This beam carries the road wheels on one side of a tracked robot, and the hull stands on it through links. Datum: the axle line, midway along; forward and up are positive, in mm.

- Six axles at ±78, ±234 and ±390. Each runs in two 42 × 12 bearings with a 12 mm collar between their inner rings. Clamping the wheels must not load the balls.
- Three 20 mm pins: rear link at (-374.6, 78.7), actuator at (145, 79.5), front strut at (189.9, 59.7).
- The actuator gives 6 kN, 28.5 mm inboard of the beam's middle plane.
- Any one wheel pair may carry 1.35 kN, doubled by bumps.
- The track belt turns upward round the wheels at each end. Its tension, up to 1.6 kN, pulls them up and towards the beam's middle.
- Five plastic skids, 96 × 34, sit midway between axles with their backs at -22. Each has two M5 screws, at ±24 from its middle.
- Mud and water. 80 a year.

One plate of aluminium 6061, milled on its outline, holds all the bores in line without welding.

The thickness is 36 mm: two 12 mm bearings and the collar. Each seat is 12.2 mm deep, so the land between them is 11.6 mm, narrower than the collar. The outer rings float, and wheel clamping goes through the inner rings only.

The same thickness suits the actuator's pin. With its offset, 6 kN presses at most about 48 MPa on the edge of the hole.

The beam is 56 mm deep and rises in two humps to reach the pins. For wheel loads it is weakest at a bearing bore. With the front end wheels loaded and the belt pulling them up, (2 × 1,350 + 1,600) × 156 mm = 671 N m there, over 11,700 mm³, gives 57 MPa. The belt's pull along the beam adds 3. The plate, in temper T6, yields at about 240 MPa.

Recesses 6 mm deep take the skids, so the full depth remains at the axles. Their M5 threads are 13 mm deep.

The part in build123d (millimetres):

```python
"""Wheel beam. x points forward, y up and z through the thickness; RIGHT, AHEAD and UP are only names for x, y and z here."""

import math
from functools import cache
from build123d import *

RIGHT = (1, 0, 0)
AHEAD = (0, 1, 0)
UP = (0, 0, 1)
PITCH = {3: 0.5, 4: 0.7, 5: 0.8, 6: 1, 8: 1.25, 10: 1.5, 12: 1.5, 16: 1.5, 20: 1.5, 22: 1.5, 40: 1.5}  # 12 to 20 and 40: gland threads, EN 60423; 22: panel switches
SLIP = 0.01  # H7 holes in which a bearing ring or a dowel slides


def polar(r, angle, centre=(0, 0)):
    return (centre[0] + r * math.cos(math.radians(angle)), centre[1] + r * math.sin(math.radians(angle)))


BELT_T = 9
CLEAT_H = 9
WHEEL_D = 105
WHEEL_PITCH = 156
WHEEL_COUNT = 6
WHEEL_Z = WHEEL_D / 2 + BELT_T + CLEAT_H
WHEELS = [((k - (WHEEL_COUNT - 1) / 2) * WHEEL_PITCH, WHEEL_Z) for k in range(WHEEL_COUNT)]
SPROCKET = (-427, 279)
BEAM_T, BEAM_H = 36, 56
WHEEL_BEARING_D, WHEEL_BEARING_W, WHEEL_FLOAT = 42, 12, 0.4
SKID = (96, 34, 10)
SKID_SUNK = 6
SKID_RAMP = 12
SKID_SCREWS = [(-24, 0), (24, 0)]
SKIDS, SKID_FACE = [y + WHEEL_PITCH / 2 for y, _ in WHEELS[:-1]], SKID_SUNK - BEAM_H / 2
LINK_L = 140
LINK_LEAN = 22
STRUT_L = 192
STRUT_LEAN = 12
STRUT_TOP = (150, 318)
LEAN_EYE = (145, 150)
LINK_FOOT, STRUT_FOOT = polar(LINK_L, LINK_LEAN - 90, SPROCKET), polar(STRUT_L, STRUT_LEAN - 90, STRUT_TOP)
PIN_D = 20


def at(origin=(0, 0, 0), z=UP, x=None):
    return Plane(origin, x_dir=x or (AHEAD if abs(tuple(z)[0]) > 0.99 else RIGHT if abs(tuple(z)[0]) < 1e-6 else None), z_dir=z).location


def level(points, z=0):
    return [(x, y, z) for x, y in points]


def outline(*corners):
    """A face through corners (x, y); a third number rounds the corner, or chamfers it if negative."""
    edges, ends = [], []
    for k, corner in enumerate(corners):
        p, r = Vector(corner[:2]), corner[2] if len(corner) > 2 else 0
        a, b = ((Vector(corners[j % len(corners)][:2]) - p).normalized() for j in (k - 1, k + 1))
        half = math.radians(a.get_angle(b)) / 2
        back = r / math.tan(half) if r > 0 else -r
        ends.append((p + a * back, p + b * back))
        if r > 0:
            edges.append(Edge.make_three_point_arc(ends[-1][0], p + (a + b).normalized() * (r / math.sin(half) - r), ends[-1][1]))
        elif r < 0:
            edges.append(Edge.make_line(*ends[-1]))
    edges += [Edge.make_line(a[1], b[0]) for a, b in zip(ends, ends[1:] + ends[:1]) if (a[1] - b[0]).length > 1e-6]
    return Face(Wire.combine(edges)[0])


def pad(face, start, end, plane=Plane.XY, mode=Mode.ADD):
    extrude(plane.offset(start) * face, end - start, dir=plane.z_dir, mode=mode)


def boss(points, d, length, along=UP, mode=Mode.ADD):
    with Locations(*[at(p, along) for p in points]):
        Cylinder(d / 2, length, align=(Align.CENTER, Align.CENTER, Align.MIN), mode=mode)


def drill(points, d, depth, along=UP):
    boss(points, d, depth, along, Mode.SUBTRACT)


def tap(points, d, depth, along=UP):
    """Blind threads; the tap drill goes three pitches deeper."""
    drill(points, d, depth, along)
    drill(points, d - PITCH[d], depth + 3 * PITCH[d], along)


def seat(points, d, depth, along=UP):
    """Bores with a lead-in."""
    drill(points, d, depth, along)
    with Locations(*[at(p, along) for p in points]):
        Cone(d / 2 + 0.5, d / 2, 0.5, align=(Align.CENTER, Align.CENTER, Align.MIN), mode=Mode.SUBTRACT)


def wheel_bearing_seats(points):
    """The outer rings slide in their seats, and the land between them is narrower than the axle's collar: no clamp load passes through the balls."""
    drill(level(points, -BEAM_T / 2), 37, BEAM_T)
    for s in (-1, 1):
        seat(level(points, s * BEAM_T / 2), WHEEL_BEARING_D + SLIP, WHEEL_BEARING_W + WHEEL_FLOAT / 2, (0, 0, -s))


@cache
def make_wheel_beam():
    half, end, pivots = BEAM_H / 2, WHEELS[-1][0] + BEAM_H / 2, [(y, z - WHEEL_Z) for y, z in (LINK_FOOT, LEAN_EYE, STRUT_FOOT)]
    (rear, high), (eye, _), (front, low) = pivots
    flat = SKID[0] / 2 + 3
    recesses = [corner for y in SKIDS for corner in ((y - flat - SKID_RAMP, -half), (y - flat, SKID_FACE, 9), (y + flat, SKID_FACE, 9), (y + flat + SKID_RAMP, -half))]
    with BuildPart() as beam:
        pad(outline((-end, -half, 27), *recesses, (end, -half, 27), (end, half, 27), (front + 28, half, 12), (front + 18, low + 14, 20), (eye + 8, high + 20, 20), (eye - 18, high + 20, 20), (eye - 32, half, 12),
                    (rear + 32, half, 12), (rear + 18, high + 20, 19), (rear - 16, high + 20, 20), (-end, 8, 27)), -BEAM_T / 2, BEAM_T / 2)
        wheel_bearing_seats([(y, 0) for y, _ in WHEELS])
        drill(level(pivots, -BEAM_T / 2), PIN_D, BEAM_T)
        tap([(y + u, SKID_FACE, 0) for y in SKIDS for u, _ in SKID_SCREWS], 5, 13, AHEAD)
    return beam.part


result = make_wheel_beam()
```
